On the outer side of a robot's shoulder, a round aluminium cap covers the screws of the shoulder reducer. Design the seal under it.

The cap is 112 mm across and 3 mm thick, and lies in a round recess of 114 mm. In the middle of the recess is an 84 mm bore, whose edge is chamfered out to 85 mm. Six M4 button-head screws on a 99 mm circle hold the cap. The seal has 0.4 mm of height when they are tight. Coolant hits this side directly, and the arm must pass IP67 between 0 and 45 °C. The cap comes off whenever the reducer's grease is changed, so the seal must be cheap to replace. We need 400 a year.

A flat ring is enough: the seat is machined, and six screws stand only 49.5 mm apart. It is cut from 0.5 mm NBR sheet, squeezed to 0.4 mm, and needs no groove in cap or casting. A new one costs little at each grease change.

The outside is 112 mm, like the cap, so 1 mm stays free to the recess all round. The opening is 86 mm, not 84. The bore's chamfer reaches 85 mm, and rubber over it would have nothing to press on and could hang into the bore.

That leaves a ring 13 mm wide. The 4.5 mm screw holes lie in its middle, with 4.25 mm of rubber inside and outside, so water has to pass a full land even at a screw.

The model, in OpenSCAD:

```openscad
// Cap gasket.

$fn = 192;

GASKET_FREE = 0.5;  // NBR sheet under the plates, free
CAP_D = 112;
CAP_BORE = 84;
CAP_PCD = 99;
CAP_BOLTS = 6;
d = 4.5;  // M4 clearance

module outline() circle(d = CAP_D);

module opening() circle(r = CAP_BORE / 2 + 1);

module holes()
    for (k = [0 : CAP_BOLTS - 1])
        rotate(360 * k / CAP_BOLTS)
            translate([CAP_PCD / 2, 0])
                circle(d = d);

linear_extrude(height = GASKET_FREE)
    difference() {
        outline();
        opening();
        holes();
    }
```
